The power switch of a toy quadcopter sits inside the body, and only its lever comes out through the flank. The user needs something to push.
- The lever is 1.5 mm square and slides 2 mm, along the body. Its tip is the datum.
- The body's surface lies about 2.5 mm inboard of the tip where it comes nearest. It slopes away downward, to about 4 mm inboard at the lower edge of the lever's slot. Right above the slot a flat shutter stands proud of it, 2.25 mm inboard of the tip.
- The lever's slot is 4.5 mm long and 2.2 mm high, centred on the lever's travel. It should stay covered in both positions, to keep fluff out.
- The part is added from outside after the body is closed, and stays on for good.
- A fingertip must find it, but it should not catch on things.
- 100,000 a year.

Covering the slot sets the length. The slot is 4.5 mm long and the lever travels 2 mm, so the knob has to be 6.5 mm long to reach both ends in either position. At 3.5 mm high it also overlaps the slot above and below.

A square blind hole of 1.65 mm takes the lever with a little room for glue. It is 2 mm deep from the upper part of the knob's inner face, which puts this part about 0.5 mm clear of the body where that comes nearest and 0.25 mm clear of the shutter, so it slides without rubbing.

The inner face can't be flat all the way down, because the body slopes away from it. A flat face leaves a gap of about 2 mm at the slot's lower edge, nearly the slot's own height, and fluff gets in from below. So from the lever's top downward the face slants with the body, 0.5 to 0.6 mm off it at the end of the travel where the body is nearest, and about 0.25 mm more at the other end. This takes the knob's lower edge 1.2 to 1.9 mm further in. Above the lever the face stays where it is, or it would run into the shutter; the step between the two parts passes 0.35 mm below the shutter.

The knob is 3 mm thick above the lever and up to 4.9 mm at its lower edge, with 1 mm of plastic over the lever's tip. Its corners are rounded by 0.8 mm and its outer edge by 0.6 mm, so it feels smooth and does not snag.

It is moulded in ABS, which glues well. All its shape lies along one direction, so a plain two-part mould makes it.

The part in CadQuery (millimetres):

```python
"""Switch knob.

The origin is on the lever's middle line, 2 mm inboard of its tip and level with the upper part of the knob's inner face;
x points down, y along the body toward the tail, and z outward.
SWITCH_X (the front of the switch's case) and KNOB_X (the upper part of the knob's inner face) count from the craft's middle.
"""

import cadquery as cq

PLAY = 0.1
SWITCH_X = 24.5
LEVER_W = 1.5
LEVER_L = 7
KNOB_X, KNOB_SIZE = 29.5, (3, 6.5, 3.5)
SKIRT = 0.8  # how much further in the slanted part of the inner face lies at the lever's middle
BODY_SLOPE = (0.43, 0.126)  # how far the body falls away for each mm down, and for each mm toward the tail

plan = cq.Sketch().rect(KNOB_SIZE[2], KNOB_SIZE[1]).vertices().fillet(0.8)
knob = cq.Workplane("XY").placeSketch(plan).extrude(KNOB_SIZE[0]).faces(">Z").edges().fillet(0.6)

# it follows the body from the lever's top downward, and passes below the shutter
outside_body = (
    cq.Workplane(cq.Plane(origin=(0, 0, -SKIRT), normal=(*BODY_SLOPE, 1)))
    .rect(20, 20)
    .extrude(10)
)
below_lever_top = cq.Workplane("YZ", origin=(-LEVER_W / 2, 0, 0)).rect(20, 20).extrude(10)
skirt = (
    cq.Workplane("XY")
    .placeSketch(plan)
    .extrude(-KNOB_SIZE[0])
    .intersect(outside_body)
    .intersect(below_lever_top)
)

# the lever's hole, centred on the origin so that it also runs through the skirt
hole = cq.Workplane("XY").box(LEVER_W + 1.5 * PLAY, LEVER_W + 1.5 * PLAY, 2 * (SWITCH_X + LEVER_L - KNOB_X))

result = knob.union(skirt).cut(hole)
```
